Design the cover for the service opening in the right side of a food printer. Behind it are a motor that is shifted now and then to tension its belt, and a waste-ink bottle that users must be able to check without opening anything.

Positions are y rearward from the gantry's face and z up from the table, in mm.

- Opening: y -235 to 275, z 38 to 298, in a flat steel side. Only the strip below the opening is set back, by 1.5.
- M3 nuts in the side at y -249 and 289, z 70 and 280.
- The deck's top edge is at z 320, and the side's lower edge at z 15. The cover must stay within these.
- Bottle: 80 across, its axis at y -130, standing on z 38; its body ends at z 178. It is translucent, and stands 40 behind the cover.
- No load beyond handling. Kitchen air, wiped with a damp cloth.
- 300 a year.

Nothing pushes on this cover, so a flat laser-cut sheet is enough: 1.2 mm DC01, powder-coated against damp cloths. It needs no folds, because it lies on the machine's side at both ends and along the top, and four M3 screws hold it there.

It measures 558 x 289 mm with corners of 4 mm. That laps the opening by 24 mm at each end, enough to take the screws 14 mm outside the opening with 10 mm of sheet beyond them. Above and below it laps by 16 and 13 mm.

An upright slot, 8 mm wide and 78 mm long, lies in line with the bottle's axis from z 104 to 182. It shows the upper half of the bottle, where the level matters.

CAD program (build123d, mm):

```python
"""Right door."""

from build123d import *

X = Vector(1, 0, 0)
Y = Vector(0, 1, 0)


def grid(xs, ys):
    return [(x, y) for x in xs for y in ys]


def mid(span):
    return sum(span) / 2


def size(span):
    return abs(span[1] - span[0])


DOOR_T = 1.2
M3 = 3
M4 = 4
M5 = 5
M6 = 6
CLEAR = {M3: 3.4, M4: 4.5, M5: 5.5, M6: 6.6}
PAN_Z = 38
DOORWAY = (-235, 275)
DOOR_LAP = 24
DOOR_Z = (25, 314)
DOOR_SCREWS = grid((DOORWAY[0] - 14, DOORWAY[1] + 14), (70, 280))
BOTTLE_AT = (330, -130)
BOTTLE_H = 140
SIGHT_SLOT = (8, 70)
CUT = Mode.SUBTRACT
UPRIGHT = (Align.CENTER, Align.CENTER, Align.MIN)


def spots(points, way, level):
    """Points (the two other coordinates, in the order x, y, z) on the plane square to way at that level."""
    return [(level, u, v) if way.X else (u, level, v) if way.Y else (u, v, level) for u, v in points]


def facing(point, way, x_dir=None):
    return Plane(point, x_dir=x_dir or (Y if way.X else X), z_dir=way).location


def pegs(d, points, way, level, length, mode=Mode.ADD):
    with Locations(*[facing(p, way) for p in spots(points, way, level)]):
        Cylinder(d / 2, length, align=UPRIGHT, mode=mode)


def holes(d, points, way, level, depth):
    pegs(d, points, way, level, depth, CUT)


def slots(d, travel, angle, points, way, level, depth):
    """Oblong holes whose centres move by travel, at an angle to x (to y on a side wall)."""
    with BuildSketch(*[Plane(facing(p, way)) for p in spots(points, way, level)]) as oblong:
        SlotCenterToCenter(travel, d, rotation=angle)
    extrude(oblong.sketch, depth, dir=way, mode=CUT)


def windows(sizes, radius, points, way, level, depth, mode=CUT):
    with BuildSketch(*[Plane(facing(p, way)) for p in spots(points, way, level)]) as window:
        RectangleRounded(*sizes, radius)
    extrude(window.sketch, depth, dir=way, mode=mode)


def door():
    windows((size(DOORWAY) + 2 * DOOR_LAP, size(DOOR_Z)), 4, [(mid(DOORWAY), mid(DOOR_Z))], X, 0, DOOR_T, Mode.ADD)
    holes(CLEAR[M3], DOOR_SCREWS, X, 0, DOOR_T)


with BuildPart() as sheet:
    door()
    slots(*SIGHT_SLOT, 90, [(BOTTLE_AT[1], PAN_Z + BOTTLE_H - SIGHT_SLOT[1] / 2)], X, 0, DOOR_T)  # it shows the waste bottle's level

result = sheet.part
```
